This part closes the front of a servo motor, carries the motor on its machine and holds the front bearing against 300 N of radial load, in dust and splashing water; 3,000 are needed a year. Measured from the mounting face and the shaft axis, the machine offers an 80 mm H7 bore, 4 mm deep, and four M6 bolts on a 100 mm circle at 45 degrees, while the motor's housing starts 9 mm behind the face with a 66.5 mm bore and M4 threads on a 76 mm circle at 60, 150, 240 and 330 degrees. The bearing, 35 x 10 mm, starts 3.5 mm behind the face, with a 24 mm circlip turning in front of it that pliers must reach; a plate behind it has M3 threads on a 44 mm circle at 90, 210 and 330 degrees, and notches at 30, 150 and 270 degrees whose floors lie at 26.5 mm radius. The M3 screws come from the front, each with a 1 mm sealing ring under its head, because their holes open into the motor. All angles run anticlockwise from the right, as seen from the motor's rear.

Spigot, bearing seat and housing register must share one axis, so they belong in one piece. I die-cast it in A380, because hub, ribs and pockets would be slow to mill 3,000 times a year, and turn the fitting faces from 0.5 mm of stock. The three 6.2 mm counterbores for the M3 screws are not cored but drilled from the solid: on each rib a 6.8 mm ejector pin stands 3 mm from the counterbore's axis, and a 5.6 mm core pin there would overlap it by 3.2 mm.

The flange is 9 mm thick at bolts and rim and cored from behind to 4 mm between them. Three ribs, 9.5 mm wide, tie the bearing hub to the spigot and also take the M3 screws. A lip with a 28 mm opening stops the bearing and lets the pliers in. The seat ends 0.2 mm short of the bearing's rear face, so the plate presses on the ring and not on the casting. Three lugs, turned to a radius of 26.75 mm, centre that plate.

The M4 heads sit in counterbores, 0.5 mm below the mounting face, or the flange would not lie flat. The register is 6 mm long and has a groove that leaves 1.2 mm for a 1.5 mm O-ring.

The part in build123d (millimetres):

```python
"""Front shield."""

import functools
from math import cos, radians, sin, tan
from build123d import *

FLANGE, FLANGE_T, FLANGE_CORNER_D = 92, 9, 115
SPIGOT_D, SPIGOT_H = 80, 3
BOLT_CIRCLE, BOLT_HOLE, BOLT_TURN = 100, 7, 45
EDGE = 0.3  # edge break
LEAD_IN = 0.5
STOCK = 0.5  # on machined faces
INNER_DRAFT = 2
POCKET_DRAFT = 4
CAST_R, RIB_T = 0.8, 2.5  # inside corners and inner ribs
CLEARANCE = {3: 3.4, 4: 4.5}
RECESS_D, HUB_D, HUB_FACE, LIP_D = 62, 40, 1.5, 28
POCKET_FLOOR, RIB_W = 6.5, 9.5
MARK_D, MARK_CIRCLE, MARK_DEPTH = 6.8, 50, 0.2  # ejector pads
TIE_CIRCLE, FRONT_TIE_TURN, TIE_SEAT, TIE_COUNTERBORE = 76, 60, 4.5, 7.8
PLATE_CIRCLE, PLATE_TURN, PLATE_SEAT, PLATE_COUNTERBORE = 44, 90, 5.5, 6.2
CORING_D, CORING_RIM, CORING_FLOOR, TIE_BOSS, BOLT_BOSS = 72, 3, 4, 12, 13  # the pocket in the flange's back
REGISTER_L, REGISTER_PLAY = 6, 0.03
FRONT_BORE = 66.5
GROOVE_W = 2
GROOVE_DEPTH = 1.2
GROOVE_AT = 2
FRONT_BEARING, FRONT_BEARING_AT = (17, 35, 10, 22.8), 3.5  # 6003-2RS
PLATE_AT = FRONT_BEARING_AT + FRONT_BEARING[2]
PILOT_R, PILOT_W, PILOT_TURN = 26.75, 4, PLATE_TURN - 60  # three lugs in the front shield centre the plate and clock it
PLATE_NIP = 0.2  # the outer ring stands proud of its seat, by more than the 0.12 that it may be narrow
BOSS_D = 7


def polar(r, angle):
    return r * cos(radians(angle)), r * sin(radians(angle))


def ring_of(circle, count, turn):
    return [polar(circle / 2, turn + k * 360 / count) for k in range(count)]


BOLTS = ring_of(BOLT_CIRCLE, 4, BOLT_TURN)
FRONT_TIES = ring_of(TIE_CIRCLE, 4, FRONT_TIE_TURN)
PLATE_SCREWS = ring_of(PLATE_CIRCLE, 3, PLATE_TURN)
UP = (Align.CENTER, Align.CENTER, Align.MIN)
DOWN = (Align.CENTER, Align.CENTER, Align.MAX)


def level(z):
    return Plane.XY.offset(z)


def slope(angle):
    return tan(radians(angle))


def half_section(*points):
    """A face of (radius, z) points, to be revolved about z; a third number rounds that corner."""
    with BuildSketch(Plane.XZ) as section:
        Polygon(*[point[:2] for point in points], align=None)
        for r, z, radius in (point for point in points if len(point) == 3):
            fillet(section.vertices().sort_by_distance((r, z, 0))[0], radius)
    return section.sketch


def edges_at(part, z):
    return part.edges().filter_by(lambda e: abs(e.bounding_box().min.Z - z) < 1e-3 and abs(e.bounding_box().max.Z - z) < 1e-3)


def rib(z, height, start, end):
    """A drafted rib along +x with rounded roots, standing on z."""
    half, top = RIB_T / 2, RIB_T / 2 - height * slope(POCKET_DRAFT)
    side = [(half + 1, z - 0.5), (half + 1, z), (half, z, CAST_R), (top, z + height)]
    with BuildPart() as part:
        extrude(half_section(*side, *[(-x, *rest) for x, *rest in side[::-1]]).moved(Location((start, 0, 0), (0, 0, 90))), amount=end - start, dir=(1, 0, 0))
    return part.part


def flange_outline(z, over=0):
    with BuildSketch(level(z)) as outline:
        Rectangle(FLANGE + 2 * over, FLANGE + 2 * over)
        Circle(FLANGE_CORNER_D / 2 + over, mode=Mode.INTERSECT)
    return outline.sketch


def register_profile(bore, face, way):
    """(radius, z) of a shield's register with its O-ring groove, from its root at z = face to its tip."""
    r, root = (bore - REGISTER_PLAY) / 2, bore / 2 - GROOVE_DEPTH
    steps = [(r, 0), (r, GROOVE_AT), (root, GROOVE_AT), (root, GROOVE_AT + GROOVE_W), (r, GROOVE_AT + GROOVE_W), (r, REGISTER_L - LEAD_IN), (r - LEAD_IN, REGISTER_L)]
    return [(radius, face + way * z) for radius, z in steps]


@functools.cache
def cast_front_shield():
    """The front shield as it leaves the die; it parts at the flange's back."""
    back, top = FLANGE_T + STOCK, -SPIGOT_H - STOCK
    recess = lambda z: RECESS_D / 2 - (z + SPIGOT_H) * slope(POCKET_DRAFT)
    depth = POCKET_FLOOR - HUB_FACE
    spread = depth * slope(POCKET_DRAFT)
    with BuildPart() as casting:
        extrude(flange_outline(back, STOCK + EDGE), amount=-FLANGE_T - 2 * STOCK, taper=INNER_DRAFT)
        # the flange is cored from behind, between its rim and the housing's land
        with BuildSketch(level(back)) as coring:
            add(flange_outline(0, -CORING_RIM))
            with Locations(BOLTS):
                Circle(BOLT_BOSS / 2, mode=Mode.SUBTRACT)
            Circle(BOLT_CIRCLE / 2 + 1, mode=Mode.INTERSECT)
            fillet(coring.vertices(), 1.2)
        extrude(amount=CORING_FLOOR - back, taper=POCKET_DRAFT, mode=Mode.SUBTRACT)
        with BuildSketch(level(CORING_FLOOR)) as land:
            Circle(CORING_D / 2 + spread)
            with Locations(FRONT_TIES):
                Circle(TIE_BOSS / 2 + spread)
            fillet(land.vertices().filter_by(lambda v: Vector(v.X, v.Y).length < CORING_D / 2 + 1 and abs(v.Y) > 1), 2)
        extrude(amount=back - CORING_FLOOR, taper=POCKET_DRAFT)
        fillet(edges_at(casting, CORING_FLOOR), 0.6)
        spigot = SPIGOT_D / 2 + STOCK
        revolve(half_section((0, 0), (spigot + 2, 0), (spigot + 2, -STOCK), (spigot + 0.1, -STOCK, CAST_R), (spigot, top), (0, top)), Axis.Z)
        revolve(half_section((0, top), (recess(top), top), (recess(POCKET_FLOOR), POCKET_FLOOR), (0, POCKET_FLOOR)), Axis.Z, mode=Mode.SUBTRACT)
        # hub and three ribs
        with BuildSketch(Plane(origin=(0, 0, POCKET_FLOOR), x_dir=(1, 0, 0), z_dir=(0, 0, -1))) as star:
            Circle(HUB_D / 2 + spread)
            with PolarLocations(0, 3, -PLATE_TURN):
                Rectangle(RECESS_D / 2 + 2, RIB_W + 2 * spread, align=(Align.MIN, Align.CENTER))
            fillet(star.vertices().filter_by(lambda v: Vector(v.X, v.Y).length < HUB_D / 2 + 1 and abs(v.Y) > 1), 1.5)
        ribs = extrude(amount=depth, taper=POCKET_DRAFT, mode=Mode.PRIVATE)
        add(ribs.fillet(0.6, edges_at(ribs, HUB_FACE).filter_by(lambda e: Vector(e.center().X, e.center().Y).length < RECESS_D / 2)))
        in_recess = lambda e: Vector(e.center().X, e.center().Y).length < RECESS_D / 2
        rib_ends = casting.edges().filter_by(lambda e: e.bounding_box().size.Z > depth - 1 and e.bounding_box().min.Z > 0 and RECESS_D / 2 - 2 < Vector(e.center().X, e.center().Y).length < RECESS_D / 2)
        fillet(rib_ends, 1.5)
        fillet(edges_at(casting, POCKET_FLOOR).filter_by(in_recess), 1)
        # ejector pads in the pockets and on the ribs
        for z, turn in ((POCKET_FLOOR, PLATE_TURN + 60), (HUB_FACE, PLATE_TURN)):
            with BuildSketch(level(z)):
                with PolarLocations(MARK_CIRCLE / 2, 3, turn):
                    Circle(MARK_D / 2)
            extrude(amount=MARK_DEPTH, taper=10, mode=Mode.SUBTRACT)
        # register, bearing hub, screw bosses and inner ribs
        outer, ring, tip = FRONT_BORE / 2 + STOCK, FRONT_BORE / 2 - 4, back + REGISTER_L
        revolve(half_section((ring - 1.5, FLANGE_T), (outer + 1.5, FLANGE_T), (outer + 1.5, back), (outer + 0.2, back, CAST_R), (outer, tip), (ring, tip),
                             (ring - 0.3, back, CAST_R), (ring - 1.5, back)), Axis.Z)
        with BuildSketch(level(back)) as hub:
            Circle(FRONT_BEARING[1] / 2 + 3.5)
            with Locations(PLATE_SCREWS):
                Circle(BOSS_D / 2 + 0.3)
            fillet(hub.vertices().filter_by(lambda v: abs(v.Y) > 1 and Vector(v.X, v.Y).length < FRONT_BEARING[1] / 2 + 3.6), 1.5)
        extrude(amount=PLATE_AT - FLANGE_T, taper=POCKET_DRAFT)
        fillet(edges_at(casting, back).filter_by(lambda e: e.distance_to((0, 0, back)) < ring - 3), CAST_R)
        inner_rib = rib(back, 2.5, HUB_D / 2, ring + 1)
        with PolarLocations(0, 3, PILOT_TURN):
            add(inner_rib)
        # the ribs end in the lugs that take the bearing plate
        with BuildPart(mode=Mode.PRIVATE) as lug:
            for z, flare in ((back, REGISTER_L * slope(POCKET_DRAFT)), (tip, 0)):
                with BuildSketch(level(z)):
                    with Locations((PILOT_R - STOCK - flare, 0)):
                        RectangleRounded(ring + 2 - PILOT_R + STOCK + flare, PILOT_W + flare, CAST_R, align=(Align.MIN, Align.CENTER))
            loft(ruled=True)
            with Locations((PILOT_R + 2, 0, back)):
                Box(3 * PILOT_W, 2 * PILOT_W, STOCK, align=DOWN)
            fillet(edges_at(lug, back).filter_by(lambda e: abs(e.center().Y) < PILOT_W - 1 and abs(e.center().X - PILOT_R - 2) < PILOT_W + 1), 0.6)
        with PolarLocations(0, 3, PILOT_TURN):
            add(lug.part)
        # cored bearing seat and shaft opening
        seat, lip, floor = FRONT_BEARING[1] / 2 - STOCK, LIP_D / 2 - STOCK, FRONT_BEARING_AT + STOCK
        revolve(half_section((0, HUB_FACE), (lip + 0.15, HUB_FACE), (lip, floor), (seat - 0.3, floor, CAST_R), (seat + 0.15, PLATE_AT + STOCK), (0, PLATE_AT + STOCK)), Axis.Z, mode=Mode.SUBTRACT)
        # cored bolt holes and M4 counterbores; the ejector pins on the ribs leave no room for cores in the M3 ones
        for places, d, z0, z1 in ((BOLTS, BOLT_HOLE, -STOCK, back), (FRONT_TIES, TIE_COUNTERBORE, top, TIE_SEAT - STOCK)):
            with BuildSketch(level(z0)):
                with Locations(places):
                    Circle(d / 2 - EDGE)
            extrude(amount=z1 - z0, taper=3, mode=Mode.SUBTRACT)
    return casting.part


far, seat, hub_back = FLANGE, FRONT_BEARING[1] / 2, PLATE_AT - PLATE_NIP
spigot, recess, tip = SPIGOT_D / 2, RECESS_D / 2, FLANGE_T + REGISTER_L
with BuildPart() as shield:
    add(cast_front_shield())
    # mounting face and spigot
    revolve(half_section((recess - 1, -5), (recess - 1, -SPIGOT_H + 1 + EDGE), (recess + EDGE, -SPIGOT_H), (spigot - EDGE, -SPIGOT_H), (spigot, EDGE - SPIGOT_H), (spigot, 0), (far, 0), (far, -5)), Axis.Z, mode=Mode.SUBTRACT)
    # back face and register
    revolve(half_section((far, FLANGE_T), *register_profile(FRONT_BORE, FLANGE_T, 1), (seat, tip), (seat, tip + 2), (far, tip + 2)), Axis.Z, mode=Mode.SUBTRACT)
    # bearing seat behind its lip, and the plate's pilot
    revolve(half_section((0, 0), (LIP_D / 2, 0), (LIP_D / 2, FRONT_BEARING_AT), (seat, FRONT_BEARING_AT), (seat, hub_back - LEAD_IN), (seat + LEAD_IN, hub_back),
                         (PILOT_R, hub_back), (PILOT_R, tip - LEAD_IN), (PILOT_R + LEAD_IN, tip), (0, tip)), Axis.Z, mode=Mode.SUBTRACT)
    blank = extrude(flange_outline(0), amount=tip, mode=Mode.PRIVATE)
    add(blank.chamfer(EDGE, None, edges_at(blank, 0)) + Cylinder(spigot + 1, SPIGOT_H, align=DOWN, mode=Mode.PRIVATE), mode=Mode.INTERSECT)
    with Locations(Plane.XY.rotated((0, 180, 0))):
        with Locations(BOLTS):
            CounterSinkHole(BOLT_HOLE / 2, BOLT_HOLE / 2 + EDGE, FLANGE_T, 90)
    for places, d, bore, z in ((FRONT_TIES, 4, TIE_COUNTERBORE, TIE_SEAT), (PLATE_SCREWS, 3, PLATE_COUNTERBORE, PLATE_SEAT)):
        with Locations([(x, y, z) for x, y in places]):
            Cylinder(bore / 2, z + SPIGOT_H, align=DOWN, mode=Mode.SUBTRACT)
            Cylinder(CLEARANCE[d] / 2, tip, align=UP, mode=Mode.SUBTRACT)

result = shield.part
```
